- Housing and mount of a pneumatic rotary actuator; 500 a year. Heights count from the piston axis.
- Rack: 20 mm wide, from 12.5 below to 7.3 above. Its 27 mm wide shoe reaches 18.5 below; two M12 screws, 32 apart, lift it from underneath.
- Cross shaft 21 above: 27 mm hub with a toothed sector, 20.9 tip radius, 20 wide. It enters from the rear, teeth down.
- Front bearing: pressed cup 26 x 18, 6.7 kN.
- Rear cover: 48 mm flange, 2.8 thick, M4 screws 26.5 above and below the shaft. Its plug fills the block's rear opening and carries the rear bearing, 4.2 kN.
- Each end: 50 mm bore barrel, four M6 bolts on a 52.5 square, 9 mm engaged, 491 N each.
- Customer's bracket: four M6 on 36 x 56 round the shaft, front and rear; 41 mm centring ring, 2.5 high, in front.
- Greased inside, vented through G1/8.
- At most 75 deep and 105 high.

The block joins two axes that cross 21 mm apart, and the tie bolts compete with the pinion for the same metal. It is milled from 6061-T6, 54 x 67 x 95 mm, and anodised.

The bolt holes are blind, 12 mm deep from each end. A round rear opening for the teeth would cut into the upper ones, so the opening is pear-shaped: 22 mm radius below the shaft, 14.2 above. Further in, the full 44 mm chamber is safe, because it stays between the bolts. Opening and front bearing seat are cut from the rear in one set-up, which lines up the two bearings.

Short 49.94 mm spigots centre the barrels. The bed is 27.2 mm wide with its floor 19.5 below the axis, 1 mm under the shoe, which leaves room to adjust. The lower cover screw hole runs on to the rack, so a pin can hold it at mid-stroke during assembly.

The front recess is 2.8 mm deep, 0.3 mm more than the height of the bracket's centring ring. At 2.5 mm nothing would be left under the ring, and it could touch bottom before the bracket seats. The recess leaves 1.4 mm of metal in front of the bearing seat.

The part in CadQuery (millimetres):

```python
"""Gear block."""

import cadquery as cq
from math import acos, cos, degrees, radians, sin, tan

BORE = 50  # H8
M4 = (4, 0.7, 3.3)
M6 = (6, 1, 5)
M12 = (12, 1.75, 10.2)
G18 = (9.728, 0.907, 8.8)
DRILL_POINT = 140
EDGE = 0.3  # broken edges and the mouths of holes
SEAL_LEAD_ANGLE = 30  # the lead-in of the bearing's seat
BLOCK_LENGTH, BLOCK_WIDTH, BLOCK_HEIGHT, BLOCK_RADIUS = 54, 67, 95, 3  # wider than the 66 mm end caps beyond the barrels, so that either face seats on a flat plate
BLOCK_END, BLOCK_SIDE = BLOCK_LENGTH / 2, BLOCK_WIDTH / 2
BLOCK_BOTTOM = -BLOCK_SIDE  # heights count from the bore's axis
SHAFT_OFFSET = 21
RECESS_D, RECESS_DEPTH, SHAFT_HOLE_D = 41, 2.8, 22  # the recess is 0.3 deeper than the bracket's ring is high, so that the bracket seats first
MOUNT_X, MOUNT_Z = 36, 56  # four M6 round the shaft
MOUNT_THREAD, MOUNT_DRILL = 12, 15
SPIGOT_D, BLOCK_SPIGOT = BORE - 0.06, 2.5  # centres the barrel
TIE_PITCH = 52.5
TIE_THREAD = 10.5
TIE_DRILL = 12
WAY_WIDTH, WAY_TOP, WAY_RADIUS = 22, 12.5, 4.5  # the rack's way through the block
BED_WIDTH, BED_TOP, BED_FLOOR = 27.2, -3, -19.5  # the shoe's bed
CHAMBER_D, CHAMBER_SIDE = 44, WAY_WIDTH / 2  # round the teeth, greased for life
OPENING_BACK, OPENING_CORNER, OPENING_SLOPE = 14.2, 6, 20  # pear-shaped: it passes the toothed sector and leaves the tie bolts their metal
BACKLASH_PITCH = 32
BREATHER_THREAD = 8
BREATHER_DRILL = 9.5
VENT_D = 4
FRONT_BEARING = (20, 26, 18, 26)
CUP_PRESS, CUP_SUNK, CUP_LEAD = 0.03, 0.3, 0.4  # seats R7, as in aluminium
FRONT_SEAT_END = CHAMBER_SIDE + CUP_SUNK + FRONT_BEARING[2]
FLANGE_D = 48
COVER_FLANGE = 2.8
EAR_PITCH, EAR_RADIUS, COVER_GAP = 53, 6.5, 0.2
COVER_THREAD = 8.5
COVER_DRILL = 10.5
TIMING_DRILL = BLOCK_SIDE - COVER_FLANGE - CHAMBER_SIDE
TIE_PLACES = [(y * TIE_PITCH / 2, z * TIE_PITCH / 2) for y, z in ((-1, -1), (1, -1), (1, 1), (-1, 1))]
MOUNT_PLACES = [(x * MOUNT_X / 2, SHAFT_OFFSET + z * MOUNT_Z / 2) for x, z in ((-1, -1), (1, -1), (1, 1), (-1, 1))]
CUP_FLARE = CUP_LEAD * tan(radians(SEAL_LEAD_ANGLE))


def turned(points):
    """A round piece from the (radius, height) corners of its half section, revolved about Z."""
    return cq.Workplane("XZ").polyline(points).close().revolve(360, (0, 0, 0), (0, 1, 0)).val()


def drilling(*steps, mouth=EDGE):
    """What a hole takes away below z = 0: (diameter, depth) steps, a chamfered mouth and the last drill's point."""
    points, top = [(0, 0), (steps[0][0] / 2 + mouth, 0)], mouth
    for d, depth in steps:
        points += [(d / 2, -top)] * bool(top) + [(d / 2, -depth)]
        top = depth
    points.append((0, -top - steps[-1][0] / 2 / tan(radians(DRILL_POINT / 2))))
    return turned(points)


def tapping(thread, depth, drilled, mouth=EDGE):
    return drilling((thread[0], depth), (thread[2], drilled), mouth=mouth)


def cup_seat(bearing, depth):
    """What the seat of a drawn cup takes away below z = 0, with its lead-in."""
    r = (bearing[1] - CUP_PRESS) / 2
    return turned([(0, 0), (r + CUP_FLARE, 0), (r, -CUP_LEAD), (r, -depth), (0, -depth)])


def facing(origin, normal):
    return cq.Plane(origin=origin, normal=normal).location


def flange_path(offset):
    """The cover's flange, a round body with two ears along X: corners counter-clockwise, with the radius of the arc that ends there."""
    body, ear, angle = FLANGE_D / 2 + offset, EAR_RADIUS + offset, acos((FLANGE_D - 2 * EAR_RADIUS) / EAR_PITCH)
    body_x, body_y, ear_x, ear_y = body * cos(angle), body * sin(angle), EAR_PITCH / 2 + ear * cos(angle), ear * sin(angle)
    return [(0, -body), (body_x, -body_y, body), (ear_x, -ear_y), (ear_x, ear_y, ear), (body_x, body_y), (-body_x, body_y, body),
            (-ear_x, ear_y), (-ear_x, -ear_y, ear), (-body_x, -body_y), (0, -body, body)]


def polar(radius, angle, centre=(0, 0)):
    return centre[0] + radius * cos(radians(angle)), centre[1] + radius * sin(radians(angle))


def opening_path():
    """The block's rear opening, counter-clockwise, with its wide end toward -X."""
    back, wide, corner = OPENING_BACK, CHAMBER_D / 2, OPENING_CORNER
    side = 90 - OPENING_SLOPE
    turn = side + degrees(acos((back - corner) / (wide - corner)))
    return [(back, 0), (*polar(back, side), back), polar(corner, side, polar(wide - corner, turn)), (*polar(wide, turn), corner), (*polar(wide, -turn), wide),
            (*polar(corner, -side, polar(wide - corner, -turn)), corner), polar(back, -side), (back, 0, back)]


def outline(workplane, path):
    """The closed wire along a path of corners; a third number is the radius of the arc that ends there, negative if it turns clockwise."""
    wire = workplane.moveTo(*path[0][:2])
    for x, y, *radius in path[1:]:
        wire = wire.radiusArc((x, y), -radius[0]) if radius else wire.lineTo(x, y)
    return wire.close()


front = cq.Workplane("XZ", origin=(0, -BLOCK_SIDE, SHAFT_OFFSET))
rear = cq.Workplane("ZX", origin=(0, BLOCK_SIDE, SHAFT_OFFSET))

block = (
    cq.Workplane("XY", origin=(0, 0, BLOCK_BOTTOM))
    .box(BLOCK_LENGTH, BLOCK_WIDTH, BLOCK_HEIGHT, centered=(True, True, False))
    .edges("|X")
    .fillet(BLOCK_RADIUS)
)
# spigots for the barrels
block = block.union(cq.Workplane("YZ").circle(SPIGOT_D / 2).extrude(BLOCK_END + BLOCK_SPIGOT, both=True))
# the rack's way and the shoe's bed
way, bed = (
    cq.Workplane("XY", origin=(0, 0, BED_FLOOR))
    .box(2 * BLOCK_LENGTH, width, top - BED_FLOOR, centered=(True, True, False))
    .edges("|X")
    .fillet(WAY_RADIUS)
    for width, top in ((WAY_WIDTH, WAY_TOP), (BED_WIDTH, BED_TOP))
)
block = block.cut(way.union(bed))
block = block.faces("<X or >X").edges().chamfer(EDGE)
# centring recess in front
block = block.cut(front.circle(RECESS_D / 2).extrude(-RECESS_DEPTH))
# the cover's recess, and the opening through which the pinion goes in
block = block.cut(outline(rear, flange_path(COVER_GAP)).extrude(-COVER_FLANGE))
block = block.cut(outline(rear, opening_path()).extrude(-BLOCK_SIDE))
faces = sorted(block.faces("|Y").vals(), key=lambda face: face.Center().y)
rims = [edge for face in (faces[0], faces[-2], faces[-1]) for edge in face.innerWires()[0].Edges()]
block = block.newObject(rims).chamfer(EDGE)
# gear chamber, and the front bearing's seat
block = block.cut(
    cq.Workplane("XZ", origin=(0, 0, SHAFT_OFFSET)).circle(CHAMBER_D / 2).extrude(CHAMBER_SIDE, both=True)
)
seat = facing((0, -CHAMBER_SIDE, SHAFT_OFFSET), (0, 1, 0))
block = block.cut(cup_seat(FRONT_BEARING, FRONT_SEAT_END - CHAMBER_SIDE).moved(seat))
block = block.cut(drilling((SHAFT_HOLE_D, BLOCK_SIDE), mouth=0).moved(seat))
# cover screws; the lower hole runs on to the rack for the setting pin
for end, drilled in ((1, COVER_DRILL), (-1, TIMING_DRILL)):
    place = facing((0, BLOCK_SIDE - COVER_FLANGE, SHAFT_OFFSET + end * EAR_PITCH / 2), (0, 1, 0))
    block = block.cut(tapping(M4, COVER_THREAD, drilled).moved(place))
# mounting holes in front, and the same behind
mount_hole = tapping(M6, MOUNT_THREAD, MOUNT_DRILL)
for side in (-1, 1):
    for x, z in MOUNT_PLACES:
        block = block.cut(mount_hole.moved(facing((x, side * BLOCK_SIDE, z), (0, side, 0))))
# tie bolt holes
tie_hole = tapping(M6, TIE_THREAD, TIE_DRILL)
for end in (-1, 1):
    for y, z in TIE_PLACES:
        block = block.cut(tie_hole.moved(facing((end * BLOCK_END, y, z), (end, 0, 0))))
# backlash screws and breather
floor = BED_FLOOR - BLOCK_BOTTOM
for end in (-1, 1):
    place = facing((end * BACKLASH_PITCH / 2, 0, BLOCK_BOTTOM), (0, 0, -1))
    block = block.cut(drilling((M12[0], floor + 1)).moved(place))
breather = facing((0, 0, BLOCK_BOTTOM), (0, 0, -1))
block = block.cut(tapping(G18, BREATHER_THREAD, BREATHER_DRILL).moved(breather))
block = block.cut(drilling((VENT_D, floor + 1)).moved(breather))

result = block
```
